A block gripper closes by the block's own weight. You design one of the two equal plates of its crank. Datum: middle of the block's top, x toward the moving jaw, z up.

- The load hangs on 11 mm trunnions at z 62, at x 0, 15, 30 or 45 for four wall thicknesses.
- Pivot: 12 mm pin at (162, 3).
- Jaw: 12 mm pin at (148.5, -53). The jaw's shoe rocks on it: 64 mm wide, its flat back 12.5 mm from the pin and reaching from 24 mm above it to 38 mm below. It must lie flat on blocks from 11 mm thicker to 12 mm thinner than the set thickness. A spacer pin, also 12 mm, at (155, -80).
- A fixed 12 mm stop pin, 30 mm from the pivot at 100 degrees from x, must end the swing 16 degrees open and 14 degrees past shut.
- A 5 mm spring plunger, 50 mm from the pivot at 144 degrees, holds the crank open.

The plates run 45 mm apart between bars 62 mm apart. Load 200 kg, jaw force 5.5 kN, both shared by the pair. Mortar dust; 120 a year.

The arms are given: 162 mm for the load against 56 mm for the jaw, so the plate must be strong where they meet. It is 8 mm S355, which makes the pair 61 mm wide and leaves 0.5 mm to each bar.

The weakest section runs through the pivot hole, about 36 mm wide. There 2,750 N x 56 mm = 154 N m gives about 95 MPa, well below yield.

A curved slot, 12.5 mm wide and centred on the pivot, takes the stop pin and ends the swing both ways. The plunger's 6 mm hole lies at 128 degrees, so it meets the plunger after 16 degrees of opening; until then the plunger slides on the plate's plain face.

The outline is laser-cut, the pin holes are reamed, and the plate is tumbled and zinc-plated.

The model, in CadQuery:

```python
"""Jaw lever. One cheek of a bell crank: the load hangs on its long arm and presses the short one on the block with up to 2.8 times its weight.

The stop pin's slot ends its swing both ways. The plunger rides on its face all the way, and drops in when the jaw is open. The plate lies flat here: y is the height above the block's top, and the thickness runs along z."""

import math
import cadquery as cq

END_PLAY = 0.5
SMALL_PIN_D = 12
BLOCK_T = 240
HANG_Z = 62
LEVER_T = 8
LEVER_END_R = 14
LEVER_EYE_R = 12
JAW_PIVOT = (162, 3)
LEVER_KNEE, LEVER_HOLLOW, LEVER_TOE = (160, 27, 26), (136, 0, -10), (155, -80)
JAW_OPEN, JAW_SHUT = 16, 14  # the lever's swing each way from a block of the set thickness: 11 more to 12 less
STOP_R, STOP_ANGLE = 30, 100  # the stop pin, from the jaw's pivot
JAW_PITCH = 30
JAW_HOLES = 6
HANG_HOLES = [(JAW_PITCH / 2 * k, HANG_Z) for k in range(JAW_HOLES - 2)]  # over the block's middle at each setting
SHOE_T = 12
SHOE_Z = -53
SHOE_BOSS_D = 25
LINING_T = 8
LINING_SUNK = 3.5
LINING_SQUEEZE = 0.5
JAW_FACE = BLOCK_T / 2 + LINING_T - LINING_SUNK - LINING_SQUEEZE + SHOE_T
LATCH_PIN = 5
LATCH_R = 50
LATCH_ANGLE = 144


def polar(r, angle, centre=(0, 0)):
    return centre[0] + r * math.cos(math.radians(angle)), centre[1] + r * math.sin(math.radians(angle))


def tangent(a, b):
    """The straight from circle a to circle b, each (x, y, r), with the metal on its left."""
    heading = math.degrees(math.atan2(b[1] - a[1], b[0] - a[0]) - math.acos((a[2] - b[2]) / math.dist(a[:2], b[:2])))
    return polar(a[2], heading, a), polar(b[2], heading, b)


def belt(circles):
    """The outline of a belt laid anticlockwise round circles (x, y, r): r < 0 is a hollow."""
    runs = [tangent(a, b) for a, b in zip(circles, circles[1:] + circles[:1])]
    outline = cq.Workplane("XY").moveTo(*runs[0][0])
    for (_, end), (following, _) in zip(runs, runs[1:] + runs[:1]):
        outline = outline.lineTo(*end).tangentArcPoint(following, relative=False)
    return outline.close()


SHOE_PIN = (JAW_FACE + SHOE_BOSS_D / 2, SHOE_Z)
LATCH_HOLE = LATCH_PIN + 1

swing_start, swing_end = STOP_ANGLE - JAW_OPEN, STOP_ANGLE + JAW_SHUT
slot_inner = STOP_R - (SMALL_PIN_D + END_PLAY) / 2
slot_outer = STOP_R + (SMALL_PIN_D + END_PLAY) / 2

result = (
    belt([(*HANG_HOLES[0], LEVER_END_R), LEVER_HOLLOW, (*SHOE_PIN, LEVER_EYE_R), (*LEVER_TOE, LEVER_EYE_R), LEVER_KNEE, (*HANG_HOLES[-1], LEVER_END_R)])
    .pushPoints([*HANG_HOLES, JAW_PIVOT, SHOE_PIN, LEVER_TOE])
    .circle(SMALL_PIN_D / 2)
    .pushPoints([polar(LATCH_R, LATCH_ANGLE - JAW_OPEN, JAW_PIVOT)])
    .circle(LATCH_HOLE / 2)
    # the stop pin's slot
    .moveTo(*polar(slot_outer, swing_start, JAW_PIVOT))
    .threePointArc(polar(slot_outer, (swing_start + swing_end) / 2, JAW_PIVOT), polar(slot_outer, swing_end, JAW_PIVOT))
    .tangentArcPoint(polar(slot_inner, swing_end, JAW_PIVOT), relative=False)
    .threePointArc(polar(slot_inner, (swing_start + swing_end) / 2, JAW_PIVOT), polar(slot_inner, swing_start, JAW_PIVOT))
    .tangentArcPoint(polar(slot_outer, swing_start, JAW_PIVOT), relative=False)
    .close()
    .extrude(LEVER_T)
)
```
